This is the long outer wall of a therapy cart's cabinet, on the operator's side. It hides the mains equipment and carries two cable fittings.

Datum is floor level at the panel's middle, seen from inside the cabinet, x to the right.
- **Opening:** from the base plate at 115 mm up to the deck at 662.
- **Posts:** two, 40 mm wide, centred at x ±378.5, with M4 threads at heights 205 and 572. The welded frame can be 3 mm out sideways.
- **Fittings:** a 20 mm socket at x 152 and an M12 gland at x 52, both at height 540.
- **Earth:** an M4 screw at x −320, height 250.
- **Stiffeners:** two channels, 30 mm wide and 707 long, will be added inside at heights 300 and 475.

People lean on it with up to 250 N, and hands touch its edges. It is wiped with alcohol. It mustn't touch other panels. 300 a year.

A large flat wall with holes is laser-cut and folded sheet; at 300 a year it needs no tooling. DC01 at 1.5 mm folds well, takes the stiffeners by spot welding and gives the equipment an earthed wall. Bare, it would rust under the wiping, so it is painted white after the spot welding, in a coat that stands alcohol; the earth screw's toothed lug bites through the coat.

The panel is 787 x 543 mm. It clears the base plate by 3 mm and the deck by 1, and its ends stop 5 mm short of the posts' outer edges, so it meets no other panel.

Top and bottom edges are folded inward by 25 mm. These flanges stiffen the long edges and turn the cut edge away from hands. They are only 707 mm long, so they pass between the posts with 5 mm to spare at each end, and the flat ends lie on the posts. With the two channels inside, I expect about 2 mm of give under 250 N, to be tested.

The four screw holes are slots, 11 x 5 mm, which take up the frame's 3 mm either way. The fittings get holes of 20.4 and 12.4 mm, the earth screw 5 mm.

CAD program (FreeCAD, mm):

```python
"""Side panel."""

import FreeCAD as App
import Part
from FreeCAD import Vector

SUNK = 0.2  # the cutter of a hole stands this far out of the sheet's face
LEFT, RIGHT = -88, 712
PLINTH_T = 15
CASTOR_H = 100
POST = 40
DECK_Z = 662
PANEL_T = 1.5
PANEL_R = 2
FLOOR = CASTOR_H + PLINTH_T
MID_X = (LEFT + RIGHT) / 2
PANEL_Z, PANEL_H = FLOOR + 3, DECK_Z - FLOOR - 4
POST_X = (LEFT + PANEL_T + POST / 2, RIGHT - PANEL_T - POST / 2)
LONG_WALL = {"span": POST_X[1] - POST_X[0], "screw_z": (FLOOR + 90, DECK_Z - 90)}
PANEL_PLAY = 5
PANEL_FLANGE = 25
PANEL_HOLE = 5
PANEL_SLOT = 11
SIDE_EARTH = (-320, 250)
THERAPY_AT, PAD_GLAND_AT, THERAPY_THREAD = (160, 540), (260, 540), 20  # the cart's x, and height; the panel's x is MID_X less the cart's


def drilled(shape, places, d, depth):
    holes = [Part.makeCylinder(d / 2, depth + SUNK, Vector(x, y, -SUNK)) for x, y in places]
    return shape.cut(holes)


THERAPY_PLACE, PAD_GLAND = ((MID_X - x, z) for x, z in (THERAPY_AT, PAD_GLAND_AT))
GLAND_HOLE = 12.4
FOLD = PANEL_R + PANEL_T


def rounded_block(length, width, bottom, radius):
    """A block along x, with its two long bottom edges rounded."""
    block = Part.makeBox(length, width, PANEL_FLANGE, Vector(-length / 2, -width / 2, bottom))
    edges = [e for e in block.Edges
             if abs(e.CenterOfMass.x) < 0.01 and abs(e.CenterOfMass.z - bottom) < 0.01]
    return block.makeFillet(radius, edges)


def channel(wall, width):
    """A sheet that reaches along x from post to post, with both long edges folded inward."""
    length = wall["span"] - POST - 2 * PANEL_PLAY
    outside = rounded_block(length, width, 0, FOLD)
    inside = rounded_block(length, width - 2 * PANEL_T, PANEL_T, PANEL_R)
    return outside.cut(inside)


def wall_screws(wall):
    """The lower two, then the upper two."""
    return [(side * wall["span"] / 2, z) for z in wall["screw_z"] for side in (-1, 1)]


def slot(x, y):
    r = PANEL_HOLE / 2
    c = PANEL_SLOT / 2 - r
    outline = Part.Wire([
        Part.LineSegment(Vector(-c, -r, 0), Vector(c, -r, 0)).toShape(),
        Part.Arc(Vector(c, -r, 0), Vector(c + r, 0, 0), Vector(c, r, 0)).toShape(),
        Part.LineSegment(Vector(c, r, 0), Vector(-c, r, 0)).toShape(),
        Part.Arc(Vector(-c, r, 0), Vector(-c - r, 0, 0), Vector(-c, -r, 0)).toShape(),
    ])
    return Part.Face(outline).extrude(Vector(0, 0, PANEL_T)).translated(Vector(x, y, 0))


def flanged_panel(wall, earth, height=PANEL_H, slots=4):
    """Flanged at top and bottom; its flat ends lie on the posts, and their slots take up 3 mm to either side.
    The 0.3 mm chamfers on its ends are cut but not drawn"""
    middle = Vector(0, PANEL_Z + height / 2, 0)
    length, width = wall["span"] + POST - 2 * PANEL_PLAY, height - 2 * (FOLD + PANEL_T)
    sheet = Part.makeBox(length, width, PANEL_T, middle - Vector(length / 2, width / 2, 0))
    corners = [e for e in sheet.Edges if abs(e.CenterOfMass.z - PANEL_T / 2) < 0.01]
    sheet = sheet.makeFillet(PANEL_R, corners)
    panel = sheet.fuse(channel(wall, height).translated(middle)).removeSplitter()
    holes = [slot(x, y) for x, y in wall_screws(wall)[:slots]]
    holes.append(Part.makeCylinder(PANEL_HOLE / 2, PANEL_T, Vector(earth[0], earth[1], 0)))
    return panel.cut(holes)


part = flanged_panel(LONG_WALL, SIDE_EARTH)
part = drilled(part, [THERAPY_PLACE], THERAPY_THREAD + 0.4, PANEL_T)
part = drilled(part, [PAD_GLAND], GLAND_HOLE, PANEL_T)

result = part
Part.show(result)
```
